- Carries one drive wheel and one rear castor of an indoor robot, and tilts 4° each way so that both stay on the floor.
- Datum: x ahead of the wheel axle, y outward from the robot's middle, heights from the floor.
- Wheel bearing block stands on top, foot at 68 mm: M6 threads at x ±28, y 151 and 173; 5 mm dowels at x ±28, y 162.
- Pivot block hangs below, top at 58 mm: M6 threads at x -85 and -55, y 135 and 159.
- Castor, 58 mm high: M10 stem, 9.5 mm long, at x -177, y 104.
- Stops on the chassis: 10 mm rubber buffers meet the plate's nose at 4°, on top at x 47, y 162, and below at x 47, y 173.
- Chassis edges: x 58 in front; inside, y 120 back to x -114, then to (-166, 79). Tyre: y 184 to 234. Cover: through (-152, 154) and (-192, 115).
- Worst load: the robot's whole 640 N on this wheel.
- 80 a year, for left and right sides.

The block's foot and the castor's head leave 10 mm between them, so a flat plate of that thickness joins everything without packing. I cut it from S235 by laser, then drill, tap and ream.

The weakest section is at the front pivot screws, 55 mm behind the axle. There 56 mm of width loses two 6.6 mm holes: 640 × 55 = 35,200 N mm over 42.8 × 10²/6 = 713 mm³ gives 49 MPa. The tyre's middle also stands 62 mm outside the pivot block's, and twists the plate: 3 × 640 × 62/(56 × 10²) = 21 MPa. Together they stay far below yield.

The inner edge runs at y 124, 4 mm from the chassis, and the outer at y 180, 4 mm from the tyre. Behind the pivot the plate narrows and bends inward to the castor, inside the cover. At least 8 mm of steel remains round the M10 thread.

The dowel holes are reamed 0.02 mm under size to grip the pins. Every hole goes right through, so the same plate turned over serves the other side.

The part in OpenSCAD (millimetres):

```openscad
// Rocker. The left one; turned over, it is the right one. z = 0 is its underside, 58 mm above the floor.

$fn = 96;
eps = 0.2;

CHASSIS_T = 10;
REAR_CASTOR = [-177, 104];
CASTOR_STEM = 10;
PIVOT_X = -70;
BLOCK_OUT = 180;
CLEAR_6 = 6.6;
DOWEL_FIT = 0.02;  // a dowel's hole is reamed so much under size where it is pressed, and over where it slides

PIVOT_BLOCK_L = 46;
ROCKER_IN = 124;
ROCKER_NOSE = 54;
FRAME_DOWEL = 5;

function corners(width, height, centre = [0, 0]) =
    [for (i = [-1, 1], j = [-1, 1]) centre + [i * width / 2, j * height / 2]];

function both_sides(points) = [for (side = [1, -1], p = points) [side * p[0], p[1]]];

PIVOT_SCREWS = corners(30, 24, [0, PIVOT_BLOCK_L / 2]);
ROCKER_PIVOT_SCREWS = [for (p = PIVOT_SCREWS) [PIVOT_X, ROCKER_IN] + p];
BLOCK_FEET = both_sides([[28, 151], [28, 173]]);
BLOCK_DOWELS = both_sides([[28, 162]]);

// A polygon on XY with rounded corners.
module outline(points, radius) {
    offset(r = radius) offset(delta = -radius)
        offset(r = -radius) offset(delta = radius)
            polygon(points);
}

// Holes through the full thickness.
module drill(points, d) {
    for (p = points)
        translate([p[0], p[1], -eps])
            cylinder(d = d, h = CHASSIS_T + 2 * eps);
}

difference() {
    linear_extrude(CHASSIS_T)
        outline([
            [ROCKER_NOSE, ROCKER_IN],
            [ROCKER_NOSE, BLOCK_OUT],
            [-100, BLOCK_OUT],
            [-152, 148],
            [-192, 108],
            [-192, 88],
            [-171, 88],
            [-120, ROCKER_IN]
        ], 4);

    drill(concat(BLOCK_FEET, ROCKER_PIVOT_SCREWS), CLEAR_6);
    drill([REAR_CASTOR], CASTOR_STEM);
    drill(BLOCK_DOWELS, FRAME_DOWEL - DOWEL_FIT);
}
```
